This part carries a magazine's 24 tool pots round a horizontal axis, one 15° step in 0.7 s. From that axis, with y running back from the pots' mouths, it mates with two 6208 bearings (y 44 to 62 and 92 to 110); 24 holders seated at y 84 and radius 232, each with an M8 thread at radius 248 and a 4 mm dowel at radius 262, 17.5 mm anticlockwise from the front; a 260 mm bore index ring at y 121, with six M8 screws from 30° and an 8 mm dowel at 0°, all at radius 142; and a number plate at y 29.5 with six M4 screws from 0° at radius 268. Upper pots lean on radius 273 at y 31 to 49 with 235 N each, the tools weigh up to 120 kg, the ring passes on 380 N m, and chips and mist are present; 600 a year.

Hub, pot seats, index seat and rim lie at different depths, so I cast them as one piece and machine only the seats. A356 keeps the mass down that must start and stop at every step; iron would weigh about 2.7 times as much. Sand casting suits 600 a year.

An 11.6 mm web joins the rings. Six ribs on its front tie the hub to the rim, and eighteen holes of about 50 mm lighten it. The rim reaches forward to y 29.5, so it both supports the upper pots and carries the number plate.

On the back, a turned step of 232 mm radius sets all the holders at one distance, and the dowels set their angle. The web is spot-faced to 12 mm under their screws. A short spigot centres the index ring, and the M8 threads for its screws are 20 mm deep because they are in aluminium.

The bearings' outer rings turn under a load of fixed direction and would creep in a loose seat, so their bores are 0.025 mm under size.

The part in CadQuery (millimetres):

```python
"""Disc. Its axis is z, which is the brief's y: 0 at the pots' mouths, running back. x (0°) points at a holder, and angles count clockwise from the front."""

import math
import cadquery as cq

SHEET = 1.52
N7 = 0.025
COARSE = {3: 0.5, 4: 0.7, 5: 0.8, 6: 1, 8: 1.25, 10: 1.5, 12: 1.75, 16: 2}  # pitches of ISO 261
DRILL_POINT = math.tan(math.radians(31)) / 2  # its height, in diameters
DRAFT, STOCK, ROOT_R = 1.5, 4, 3  # of sand castings: degrees, machining stock, fillets
NUMBER_Y = 28
POTS = 24
PITCH = 360 / POTS
HINGE_R = 287
DISC_D, DISC_BACK, DISC_WEB, REGISTER_R, HOLDER_SCREW_R = 546, 84, 12, 232, 248
HUB_Y0, HUB_Y1, HUB_BORE, DISC_PARTING, WEB_FRONT = 44, 110, 72, 82, DISC_BACK - DISC_WEB - 1.6
HOLDER_PIN, INDEX_PIN = (4, 12, 8), (8, 24, 12)  # dowels: diameter, length, depth in the disc
INDEX_Y0 = 121
INDEX_Y1 = 137
INDEX_BORE_R = 130
INDEX_SCREW_R = 142


def polar(r, angle):
    return r * math.cos(math.radians(angle)), r * math.sin(math.radians(angle))


def circle_of(tool, r, count, start=0):
    """Copies of a round tool, evenly spaced about z."""
    places = cq.Workplane("XY").polarArray(r, start, 360, count)
    return places.eachpoint(lambda at: tool.val().moved(at))


def boss(d, z0, z1):
    """A round boss from z0 to z1."""
    return cq.Workplane("XY", origin=(0, 0, z0)).circle(d / 2).extrude(z1 - z0)


def turned(points):
    """Revolves an outline of (diameter, z) or (diameter, z, radius) about z."""
    corners = [(p[0] / 2, p[1]) for p in points]
    sketch = cq.Sketch().polygon([*corners, corners[0]])
    for corner, p in zip(corners, points):
        if len(p) > 2:
            nearest = cq.selectors.NearestToPointSelector((*corner, 0))
            sketch = sketch.reset().vertices(nearest).fillet(p[2])
    return cq.Workplane("XZ").placeSketch(sketch.reset()).revolve(360, (0, 0, 0), (0, 1, 0))


def tap_drill(d):
    return round(d - COARSE[d] + 0.01, 1)


def tap_hole(d, depth, top, way):
    """A blind thread from z = top, up (way = 1) or down (-1); the drill goes three pitches further."""
    core, end = tap_drill(d), top + way * depth
    floor = end + way * 3 * COARSE[d]
    return turned([(0, top), (d, top), (d, end), (core, end), (core, floor), (0, floor + way * DRILL_POINT * core)])


def drafted(section, start, end):
    """Joins the section at start to the one at end, where the draft has moved its walls."""
    inset = abs(end - start) * math.tan(math.radians(DRAFT))
    levels = sorted([(start, 0), (end, inset)])
    sketches = [section(d).moved(cq.Location(cq.Vector(0, 0, z))) for z, d in levels]
    return cq.Workplane("XY").placeSketch(*sketches).loft(ruled=True)


def rib_pocket(inset):
    """The space between two ribs, the hub and the rim, about the x axis."""
    r0, r1, half = 109 / 2 - inset, 522 / 2 + inset, 4.6 - inset
    a0, a1 = [30 - math.degrees(math.asin(half / r)) for r in (r0, r1)]
    return (
        cq.Sketch()
        .segment(polar(r0, -a0), polar(r1, -a1))
        .arc((r1, 0.0), polar(r1, a1))
        .segment(polar(r0, a0))
        .arc((r0, 0.0), polar(r0, -a0))
        .assemble()
        .vertices()
        .fillet(5 + inset)
        .reset()
    )


def index_lobes(inset):
    """The seat of the index ring, with a lobe for each screw and for the pin."""
    angles = [0, 30, 90, 150, 210, 270, 330]
    # the circles start on their inner side, within the ring
    places = [cq.Location(cq.Vector(*polar(INDEX_SCREW_R, a), 0), cq.Vector(0, 0, 1), a + 180) for a in angles]
    return (
        cq.Sketch()
        .circle(275 / 2 - inset)
        .push(places)
        .circle(23 / 2 - inset)
        .reset()
        .clean()
        .vertices()
        .fillet(5 + inset)
        .reset()
    )


def disc_casting():
    """Ribbed web with hub, rim, and on its back the rings that carry the pot holders and the index ring."""
    front, web, back, seat = NUMBER_Y + SHEET - STOCK, WEB_FRONT, DISC_BACK + STOCK, INDEX_Y0 + STOCK
    hub0, hub1, root = HUB_Y0 - STOCK, HUB_Y1 + STOCK, 5
    body = turned([(68, hub0), (108, hub0), (110, web, root), (521, web, root), (524, front), (551, front), (554, DISC_PARTING), (553.5, back),
                   (2 * (REGISTER_R + STOCK), back, 2), (2 * REGISTER_R + 6, back + 5), (448, back + 5), (440, DISC_PARTING, root),
                   (276, DISC_PARTING, root), (273, seat + 3), (253, seat + 3), (250, DISC_PARTING, root), (110, DISC_PARTING, root), (108, hub1),
                   (67, hub1), (64, DISC_PARTING)])

    # ribs, left between six pockets with rounded floors
    pocket = drafted(rib_pocket, web + 0.2, HUB_Y0).faces(">Z").edges().fillet(ROOT_R)
    ribs = boss(535, HUB_Y0 + 4, web + 1).cut(boss(90, HUB_Y0, web + 2))
    for k in range(6):
        ribs = ribs.cut(pocket.rotate((0, 0, 0), (0, 0, 1), 30 + PITCH / 2 + 60 * k))

    # lobes of the index ring, with a fillet round their foot
    foot = DISC_PARTING - 0.2
    lobes = boss(320, foot - 0.8, foot).union(drafted(index_lobes, foot, seat))
    around_foot = cq.selectors.BoxSelector((-157, -157, foot - 0.1), (157, 157, foot + 0.1), boundingbox=True)
    lobes = lobes.edges(around_foot).fillet(ROOT_R).cut(boss(260, foot - 2, seat + 1))

    window = turned([(0, web), (51, web), (50, DISC_PARTING), (0, DISC_PARTING)])
    return (
        body.union(ribs)
        .union(lobes)
        .cut(circle_of(window, 89.5, 6, 30 + PITCH / 2))
        .cut(circle_of(window, 187, 12, 15 + PITCH / 2))
    )


DISC_SEATS = [[(560, DISC_BACK), (2 * REGISTER_R, DISC_BACK), (2 * REGISTER_R, DISC_BACK + 5), (430, DISC_BACK + 5)],
              [(320, INDEX_Y0), (2 * INDEX_BORE_R - 0.04, INDEX_Y0), (2 * INDEX_BORE_R - 0.04, INDEX_Y0 + 2.5), (2 * INDEX_BORE_R - 1, INDEX_Y0 + 3),
               (240, INDEX_Y0 + 3)],
              [(120, HUB_Y1), (60, HUB_Y1)]]
DISC_BORE = [(81, HUB_Y0), (80 - N7, HUB_Y0 + 1), (80 - N7, HUB_Y0 + 18), (HUB_BORE, HUB_Y0 + 18), (HUB_BORE, HUB_Y1 - 18), (80 - N7, HUB_Y1 - 18),
             (80 - N7, HUB_Y1 - 1), (81, HUB_Y1)]  # housing seat 6208

disc = disc_casting().intersect(boss(DISC_D, NUMBER_Y + SHEET, INDEX_Y1))
disc = disc.cut(boss(120, 0, HUB_Y0))
for seat in DISC_SEATS:
    disc = disc.cut(turned([*seat, (seat[-1][0], INDEX_Y1), (seat[0][0], INDEX_Y1)]))
disc = disc.cut(turned([(0, HUB_Y0), *DISC_BORE, (0, HUB_Y1)]))

# screws of the pot holders, with spot faces for their washers
washer = DISC_BACK - DISC_WEB
disc = disc.cut(circle_of(boss(9, washer, DISC_BACK), HOLDER_SCREW_R, POTS))
disc = disc.cut(circle_of(boss(18, washer - 6, washer), HOLDER_SCREW_R, POTS))

disc = disc.cut(circle_of(tap_hole(4, 10, NUMBER_Y + SHEET, 1), 268, 6))
disc = disc.cut(circle_of(tap_hole(8, 20, INDEX_Y0, -1), INDEX_SCREW_R, 6, 30))

# dowels of the pot holders and of the index ring
pin_x, pin_y = HINGE_R - 25, -17.5
holder_pin = boss(HOLDER_PIN[0], DISC_BACK - HOLDER_PIN[2], DISC_BACK)
disc = disc.cut(circle_of(holder_pin, math.hypot(pin_x, pin_y), POTS, math.degrees(math.atan2(pin_y, pin_x))))
index_pin = boss(INDEX_PIN[0], INDEX_Y0 - INDEX_PIN[2], INDEX_Y0)
disc = disc.cut(index_pin.translate((INDEX_SCREW_R, 0, 0)))

result = disc
```
